A flat heater is a stack: a resistance ribbon wound on mica, between two more micas of 294 x 94, all in a thin folded sheath. It is clamped to the outside of a vacuum oven's chamber wall by two M5 studs with nuts and disc springs 15 mm in diameter. We need the piece between the outer mica and the springs, which presses the whole heater against the wall.

From the heater's centre, the studs stand at x = ±76.5. Each spring pushes with about 400 N. Two live leads at mains voltage come up through the mica at x = ±136 and run off over the ends. The sheath's long edges fold 4 mm in over the stack, and it is up to 97 mm wide inside; the flat wall beneath is 295 mm long. The ribbon may reach 380 °C. Eight heaters per oven make 9,600 a year.

Mica is soft and brittle, so two springs of 15 mm must not bear on it directly. A plate as large as the micas, 294 x 94, spreads their 800 N over the heater, and its long edges lie under the sheath's folds, which hold the stack together.

I use 1.2 mm of 430 stainless, which stands 380 °C without scaling and needs no coating. It is flat, and laser cut.

The leads are the danger, as the plate is earthed metal. Each end has a notch 14 mm wide and 18 mm deep, whose round end is centred on the lead. That keeps bare metal 7 mm from the lead's middle and lets it run straight out over the end.

The stud holes are 7 mm, with 1 mm of play round the M5 for the wall's growth; the springs still lap the plate by 4 mm all round.

The model, in build123d:

```python
"""Heater plate."""

from build123d import *

HEATER_L = 294
HEATER_W = 94
RIBBON_TURNS = 8
RIBBON_PITCH = 34
RIBBON_L = RIBBON_TURNS * RIBBON_PITCH
HEATER_STUDS = [(s * (RIBBON_L + RIBBON_PITCH) / 4, 0) for s in (-1, 1)]  # between two runs of the ribbon, and on the heater's long middle line, so that it follows the wall as the vacuum draws it in
HEATER_PLATE_T = 1.2
HEATER_HOLE = 7
LEAD_NOTCH = 14
CUT = Mode.SUBTRACT


def heater_layer(t):
    with BuildPart() as layer:
        with BuildSketch():
            RectangleRounded(HEATER_L, HEATER_W, 3)
            with Locations(*HEATER_STUDS):
                Circle(HEATER_HOLE / 2, mode=CUT)
        extrude(amount=t)
    return layer.part


with BuildPart() as plate:
    add(heater_layer(HEATER_PLATE_T))
    with BuildSketch():
        with GridLocations(HEATER_L, 0, 2, 1):
            SlotCenterToCenter(HEATER_L - RIBBON_L, LEAD_NOTCH)
    extrude(amount=HEATER_PLATE_T, mode=CUT)

result = plate.part
```
